The camera head of a sewer crawler rises on a parallelogram of two pairs of links. This is one link; all four are to be the same part.

Datum: centre of the first eye; x towards the second.
- Eye centres: 212 mm apart. Each takes a pressed-in flanged bush, 16 mm outside, 5 mm long under its flange.
- A cross tie, 14 mm in diameter and threaded M6, meets the inner face at x = 55. The outer face must stay flush there.
- Side play in the lift is 0.3 mm, so thickness must be held closely.
- The pairs close to 40 mm between centre lines.
- When lowered, a link's edge lands on a rest 12 mm from its centre line.
- Load: 1.0 kN tension at worst, 0.4 kN compression.
- Sewage, grit, rinsing. 160 a year.

A flat bar with two eyes is cut quickest by laser, and 304 plate stands the sewage. Rolled plate varies too much for 0.3 mm of play, so 6 mm plate is ground on both faces to 5.6. The eyes are reamed to 16 mm after cutting, with a lead-in for the bushes.

The outline is 24 mm wide throughout. That puts its edge on the rest and leaves 16 mm between the pairs when they close. Round each eye 4 mm of metal remains: 1.0 kN over 2 × 4 × 5.6 mm gives 22 MPa.

Since the middle needs less, a slot 120 × 10 mm takes out about 52 g. The section beside it still has 78 mm², or 13 MPa. The tie's M6 screw sits in a countersink, so nothing stands out towards the plate that the link swings past.

The part in CadQuery (millimetres):

```python
"""Link."""

import cadquery as cq

LEAD = 0.6
CLEAR = {1.6: 1.8, 2.5: 2.9, 3: 3.4, 4: 4.5, 5: 5.5, 6: 6.6, 8: 9}
SINK = {4: 9.2, 5: 11.4, 6: 13.6}  # countersinks for ISO 10642
PLATE_T = 5.6
LINK_L = 212
LINK_W = 24
TIE_AT = 55
LINK_SLOT = (72, 192, 10)
BUSH = (14, 16, 6)

LINK_EYES = [(0, 0), (LINK_L, 0)]

start, end, wide = LINK_SLOT

link = (
    cq.Workplane("XY")
    .pushPoints([(LINK_L / 2, 0)])
    .slot2D(LINK_L + LINK_W, LINK_W)
    .pushPoints([((start + end) / 2, 0)])
    .slot2D(end - start, wide)
    .extrude(PLATE_T)
    .faces(">Z")
    .workplane(origin=(0, 0, 0))
    .pushPoints(LINK_EYES)
    .cskHole(BUSH[1], BUSH[1] + 2 * LEAD, 90)
    .pushPoints([(TIE_AT, 0)])
    .cskHole(CLEAR[6], SINK[6], 90)
)

result = link
```
